- Covers the rear bearing of a spindle motor and keeps the wiring behind it away from turning parts.
- It lies on a round steel boss, 45.9 mm in diameter. Take the boss's rear face as z = 0, rearward positive.
- The bearing's outer ring ends at z -1 and must stay free to slide.
- A bolt head, 14 mm across, turns at 24,000 rpm and reaches z 3.5.
- On a 36 mm circle the boss has M3 threads at 0°, 120° and 240°, an M4 thread for the earth screw at 60°, and three phase leads in a 6 mm sleeving at 180°.
- The earth lead's ring lug, on a toothed washer, is clamped on this piece. The path to the boss must conduct.
- Loops of 1.8 mm wire lie behind it, their centre-lines from z 8 rearward. A 46 mm bore surrounds everything.
- 3,000 a year.

It is a 45 mm disc, 7 mm thick, that drops inside the 46 mm bore and leaves the wires their room.

A recess of 18 mm diameter and 5 mm depth clears the bolt head by 2 mm all round and 1.5 mm at the end, with a 2 mm floor between it and the wires. The flat front face stops 1 mm short of the bearing, so the ring can slide.

Three 3.4 mm holes take the M3 screws and a 4.5 mm hole the earth screw. The lead hole is 6.5 mm, so the cover slips over the sleeving and the wires never touch its edge.

Aluminium is light and conducts. It is left bare, as an anodised face could insulate the lug's washer from the boss.

The shape is round but for its holes, so it is turned from bar and drilled.

The part in CadQuery (millimetres):

```python
"""Rear cover."""

from math import cos, radians, sin
import cadquery as cq

CLEARANCE = {2.5: 2.9, 3: 3.4, 4: 4.5}  # screw holes
SEAT_CIRCLE = 36
LEAD_HOLE = 6
LID_D, LID_L, LID_RECESS_D, LID_RECESS_L = 45, 7, 18, 5
LID_LEAD_HOLE = LEAD_HOLE + 0.5  # slips over the lead sleeving
LID_BOTTOM_CHAMFER, LID_TOP_CHAMFER = 0.3, 0.5
EARTH_THREAD = 4
EARTH_ANGLE = 60


def circle(diameter, angles):
    """Points on a circle about the axis."""
    return [(diameter / 2 * cos(radians(a)), diameter / 2 * sin(radians(a))) for a in angles]


LID_HOLES = circle(SEAT_CIRCLE, range(0, 360, 120))
LEAD_WAY = (-SEAT_CIRCLE / 2, 0)
EARTH_HOLE = circle(SEAT_CIRCLE, [EARTH_ANGLE])[0]


cover = (
    cq.Workplane("XY")
    .circle(LID_D / 2)
    .extrude(LID_L)
    .faces("<Z").edges().chamfer(LID_BOTTOM_CHAMFER)
    .faces(">Z").edges().chamfer(LID_TOP_CHAMFER)
    .faces("<Z").workplane()
    .circle(LID_RECESS_D / 2)
    .cutBlind(-LID_RECESS_L)
    .faces(">Z").workplane()
    .pushPoints(LID_HOLES).hole(CLEARANCE[3])
    .pushPoints([EARTH_HOLE]).hole(CLEARANCE[EARTH_THREAD])
    .pushPoints([LEAD_WAY]).hole(LID_LEAD_HOLE)
)

result = cover
```
